A glue dispensing machine needs a housing for its stop switch and mode selector on the outside of its side wall. Datum: the wall's lead hole, 16 mm with a 20 mm grommet flange.

- Wall: two M4 screws come from inside, 75 mm to either side of the datum and 13 mm above it. The wall is flat from 37 mm below to 58 mm above.
- Stop switch, 22 mm type: 58.5 mm out from the wall, 47 mm to the rear. Selector, same type: 31.5 mm out, 43 mm to the front. Both face up at 29 mm above the datum; their contacts reach 36 mm down.
- A 16 mm pendant socket faces away from the wall, level with the datum.
- A lid of 176 x 95 mm closes the underside, 35 mm below the datum, with one M4 screw at the middle of each end, 24 mm below the datum.
- Hands slap the stop in a workshop.
- 200 a year.

Two controls facing up, a socket facing out and a wall behind call for a box that is open below for wiring. I fold it from one 2 mm sheet of DC01: a top of 100 x 180 mm with four sides 64 mm deep. It is laser-cut, so all holes come with the blank, and powder coated.

The depth leaves 28 mm under the contacts for leads and lid. Each of the four sides is one fold, with relieved corners, and the lid ties the two ends together. The back can't hang on its fold alone, though. A slap of 300 N on the stop, 58.5 mm out, would bend that fold with 17.6 N m; over 170 x 2 mm this makes 155 MPa, and DC01 can yield at 140 MPa. So I have the two corners at the back welded from outside along their full 59 mm, and ground flush before coating, as the back lies on the wall. Even one end alone, 2 x 59 mm on edge, then carries the 17.6 N m at 15 MPa.

The wall's screws arrive from inside the machine, so the back takes two pressed-in M4 nuts, in 5.4 mm holes. Its lead opening is 24 mm, which clears the 20 mm grommet flange. The control holes are 22.3 mm and the socket's is 16.2 mm. Each end has a 4.5 mm hole for the lid's screw.

The model, in build123d:

```python
"""Console, modelled upside down: the outer face of its top lies on z = 0, with the origin at its middle.
z points down, x to the wall and y to the front. The wall's lead hole is at x = 50, y = 0, z = 29."""

from itertools import product as every
from build123d import *

RIGHT = (1, 0, 0)
LEFT = (-1, 0, 0)
BACK = (0, 1, 0)
FRONT = (0, -1, 0)
CLEAR = {3: 3.4, 4: 4.5, 5: 5.5, 6: 6.6, 8: 9}
CLINCH_HOLE = {3: 4.2, 4: 5.4}
WIDTH = 676
SIDE = WIDTH / 2
SKIN = 1.5
FIELD = 1.5
BUTTON_HOLE = 16.2
CONSOLE_Y, CONSOLE_Z, CONSOLE_L, CONSOLE_W, CONSOLE_H, CONSOLE_T = 595, 104, 180, 100, 64, 2
CONSOLE_X = -SIDE + FIELD - CONSOLE_W / 2
CONSOLE_SCREW_Y, CONSOLE_SCREW_Z = (CONSOLE_Y - 75, CONSOLE_Y + 75), 88
CONSOLE_LID_SCREW = 11
STOP_AT, SELECTOR_AT, CONTROL_HOLE = (-395, 642), (-368, 552), 22.3
AIR_WAY = (1244, 75)
WAY_HOLE = 16


def both(half, middle=0):
    return middle - half, middle + half


def seats(way, x=0, y=0, z=0):
    """A place at every combination of x, y and z, on a face that looks along way."""
    return [Location(Plane(point, z_dir=way)) for point in every(*(v if isinstance(v, (list, tuple)) else [v] for v in (x, y, z)))]


def block(x, y, z, mode=Mode.ADD):
    with Locations((sum(x) / 2, sum(y) / 2, sum(z) / 2)):
        Box(abs(x[1] - x[0]), abs(y[1] - y[0]), abs(z[1] - z[0]), mode=mode)


def rod(d, low, high, places=(Location(),), mode=Mode.ADD):
    with Locations(*[place * Pos(0, 0, (low + high) / 2) for place in places]):
        Cylinder(d / 2, high - low, mode=mode)


def drilled(places, d, depth):
    rod(d, -depth, 0, places, Mode.SUBTRACT)


def cleared(places, thread, depth):
    drilled(places, CLEAR[thread], depth)


def bent(plane, t, *points):
    """The section of a sheet along its middle line, with an inner radius of one thickness."""
    with BuildSketch(plane) as section:
        with BuildLine():
            FilletPolyline(*points, radius=1.5 * t)
        trace(line_width=t)
    return section.sketch


def pan(w, h, depth, t=SKIN):
    """A sheet on z = 0 with four flanges folded up, and relieved corners."""
    for plane, span, length in ((Plane.XZ, w, h), (Plane.YZ, h, w)):
        edge = (span - t) / 2
        extrude(bent(plane, t, (-edge, depth), (-edge, t / 2), (edge, t / 2), (edge, depth)), amount=length / 2 - 2.5 * t, both=True)
    for side in (-1, 1):
        block((side * w / 2, side * (w / 2 - t)), both(h / 2 - t - 0.2), (2.5 * t, depth))
        block(both(w / 2 - t - 0.2), (side * h / 2, side * (h / 2 - t)), (2.5 * t, depth))


with BuildPart() as console:
    pan(CONSOLE_W, CONSOLE_L, CONSOLE_H, CONSOLE_T)  # the two corners at x = 50 are welded from z = 5 to 64 and ground flush
    drilled([Pos(x - CONSOLE_X, CONSOLE_Y - y, CONSOLE_T) for x, y in (STOP_AT, SELECTOR_AT)], CONTROL_HOLE, CONSOLE_T)
    drilled(seats(RIGHT, CONSOLE_W / 2, [CONSOLE_Y - y for y in CONSOLE_SCREW_Y], CONSOLE_Z - CONSOLE_SCREW_Z), CLINCH_HOLE[4], CONSOLE_T)
    drilled(seats(RIGHT, CONSOLE_W / 2, 0, CONSOLE_Z - AIR_WAY[1]), WAY_HOLE + 8, CONSOLE_T)
    drilled(seats(LEFT, -CONSOLE_W / 2, 0, CONSOLE_Z - AIR_WAY[1]), BUTTON_HOLE, CONSOLE_T)
    for way in (FRONT, BACK):
        cleared(seats(way, 0, way[1] * CONSOLE_L / 2, CONSOLE_H - CONSOLE_LID_SCREW), 4, CONSOLE_T)

result = console.part
```
